- Front of a removable battery pack; the fitter pulls the pack out by it.
- Datum: x from the pack's middle, h up from the shelf it stands on, f forward from the pack's back.
- Case: rim at f 67.1 with a weld ridge to f 67.5, outline 62 × 140 with 4.5 corners, lower edge at h 0.5, wall 2. Welded by a horn that needs a clear ledge.
- Stack: front plate 54 wide at f 65 to 67, to be located sideways.
- Circuit board: 52 wide, h 48 to 136, front at f 72.
- Lead: two 4.6 mm wires from the board at x -16 ±3.6, h 115.5. They run down to a plug at h 13, f 71 to 79, centred at x -9.9 in the left pack and x -2.2 in the right one. The plug, 15.6 × 8.2, is already on when the lid is fitted.
- Wire clamp: 22.4 × 8.5, centred at x -16, h 94; 2.2 mm tapping screws 16.6 apart enter 6 deep.
- Module cover: its inner side reaches f 97.8. A foam pad on it, at x -4 to 12, h 50.5 to 90.5, reaches f 94.3 unpressed and bears on the lid.
- 6,000 a year.

The board needs a hood, but the plug below needs the space in front of the pack. So the lid is flat up to h 44.5, and the hood rises above that to f 96. It is moulded in PC-ABS V0, 2 mm thick in front and about 1.7 mm at its sides, and set in 2 mm at the sides and top, which leaves the welding horn its ledge.

A tongue 1.4 mm thick enters the case with 0.2 mm of play. It locates the lid, and the front plate too.

On the left the hood steps back to f 85, as a path for the wires. The step falls 9° and widens toward the plug, so they hang in an easy bow. The high part beside it is the grip. A port 18 mm wide above the step lets the plug through.

Two bosses under the step have 1.8 mm pilots, 7 mm deep and closed by 1.5 mm, so the clamp's screws can't reach the board.

The part in build123d (millimetres):

```python
"""Pack lid. Its y = 0 lies at the pack's mid-height, h 70.5; its z is f."""

from build123d import *

SIDES = (-1, 1)
PACK_W = 62
PACK_H = 140
PACK_R = 4.5
WALL, DRAFT, RIB_DRAFT, PACK_D, FIT, MELT = 2, 1, 0.6, 96, 0.2, 0.4
HOOD_Y = -26
HOOD_DRAFT = 2
TONGUE = 1.4
INSIDE_R = 1
STEP, PORT = (-4, 28, 85), (18, 3)  # the lead leaves by a port, onto a step of the hood
RAMP_Y, RAMP_ANGLE, FLARE_Y, FLARE_ANGLE, FLARE_R = 18, 9, -18, 30, 12  # the step falls and widens toward the plug
CELLS = 8
CELL_T = 6
PAD_GAP = 1.5
PLATE = (54, 119, 1.5)
BAND_T = 0.3
CELL_PITCH, STACK_Z = CELL_T + PAD_GAP, WALL + BAND_T + PLATE[2]
PAD_Z = [STACK_Z + PAD_GAP / 2 + k * CELL_PITCH for k in range(CELLS + 1)]
STACK_TOP = PAD_Z[-1] + PAD_GAP / 2
BAND_TOP = STACK_TOP + PLATE[2] + BAND_T
CASE_D = BAND_TOP + MELT
DECK = 1.5
LEAD_X = -16
CLAMP = (22.4, 8.5, 6.8)
CLAMP_PITCH = 16.6
CLAMP_BOSS_D, CLAMP_PILOT, CLAMP_PILOT_L = 5, 1.8, 7
CLAMP_AT = (LEAD_X, STEP[1] - CLAMP[1] / 2 - FIT, STEP[2])
CLAMP_SCREWS = [(LEAD_X + s * CLAMP_PITCH / 2, CLAMP_AT[1]) for s in SIDES]


def drafted(z, depth, inset, draft=DRAFT, low=None, end_r=0):
    """The pack's outline, set in by inset and drawn from level z with draft; low moves its lower edge, end_r rounds its far end."""
    high = PACK_H / 2 - inset
    low = -high if low is None else low
    with BuildPart() as body:
        with BuildSketch(Plane.XY.offset(z)):
            with Locations((0, (low + high) / 2)):
                RectangleRounded(PACK_W - 2 * inset, high - low, max(PACK_R - inset, 2))
        extrude(amount=depth, taper=draft)
        if end_r:
            fillet(body.edges().group_by(Axis.Z)[-1 if depth > 0 else 0], end_r)
    return body.part


def hood_step(wall=0):
    """The room that the step takes out of the hood, grown by a wall."""
    flare = Vector(STEP[0], FLARE_Y) + Vector(0, -PACK_W).rotate(Axis.Z, FLARE_ANGLE)
    with BuildPart() as room:
        with BuildSketch(Plane.XY.offset(STEP[2] - wall)) as plan:
            Polygon((-PACK_W, STEP[1]), (-PACK_W, flare.Y), flare, (STEP[0], FLARE_Y), STEP[:2], align=None)
            fillet(plan.vertices().sort_by_distance((STEP[0], FLARE_Y))[0], FLARE_R)
            fillet(plan.vertices().sort_by_distance(STEP[:2])[0], INSIDE_R)
            if wall:
                offset(amount=wall)
        extrude(amount=CASE_D - STEP[2], taper=1.5 * HOOD_DRAFT)
        split(bisect_by=Plane(Location((0, RAMP_Y, STEP[2] - wall), (RAMP_ANGLE, 0, 0))))
        extrude(plan.sketch, PACK_D - CASE_D, taper=-1.5 * HOOD_DRAFT)
    return room.part


def lid_outside():
    """The hood leaves a ledge over the whole seam, for the welding horn."""
    with BuildPart() as body:
        add(drafted(CASE_D, WALL, 0))
        add(drafted(CASE_D + WALL, PACK_D - CASE_D - WALL, WALL, HOOD_DRAFT, HOOD_Y, INSIDE_R))
        add(hood_step(), mode=Mode.SUBTRACT)
    return body.part


def clamp_pilots():
    with BuildPart() as pilots:
        with BuildSketch(Plane.XY.offset(STEP[2])):
            with Locations(CLAMP_SCREWS):
                Circle(CLAMP_PILOT / 2)
        extrude(amount=-CLAMP_PILOT_L, taper=RIB_DRAFT)
    return pilots.part


with BuildPart() as lid:
    add(lid_outside())
    # The tongue locates the lid for welding, and the front pressure plate sideways
    inside = WALL + FIT + TONGUE
    add(drafted(CASE_D, -2 * WALL, WALL + FIT))
    add(drafted(CASE_D, -2 * WALL, inside, -DRAFT), mode=Mode.SUBTRACT)
    # Hood over the protection board; its high part is the grip
    add(drafted(CASE_D, PACK_D - CASE_D - WALL, inside, HOOD_DRAFT, HOOD_Y + WALL, INSIDE_R / 2) - hood_step(WALL), mode=Mode.SUBTRACT)
    # The port passes the plug
    with BuildSketch(Plane.XY.offset(STEP[2] - WALL)):
        with Locations((LEAD_X, STEP[1] - FIT)):
            Rectangle(PORT[0], PORT[1] + FIT, align=(Align.CENTER, Align.MIN))
    extrude(amount=PACK_D - CASE_D, taper=RIB_DRAFT, mode=Mode.SUBTRACT)
    # Bosses for the lead clamp, closed toward the board; the outer one joins the wall
    with BuildSketch(Plane.XY.offset(STEP[2] - WALL)):
        with Locations(CLAMP_SCREWS):
            Circle(CLAMP_BOSS_D / 2)
        with Locations(CLAMP_SCREWS[0]):
            Rectangle(CLAMP_BOSS_D / 2 + 1, CLAMP_BOSS_D, align=(Align.MAX, Align.CENTER))
    extrude(amount=WALL - CLAMP_PILOT_L - DECK, taper=RIB_DRAFT)
    add(clamp_pilots(), mode=Mode.SUBTRACT)

result = lid.part
```
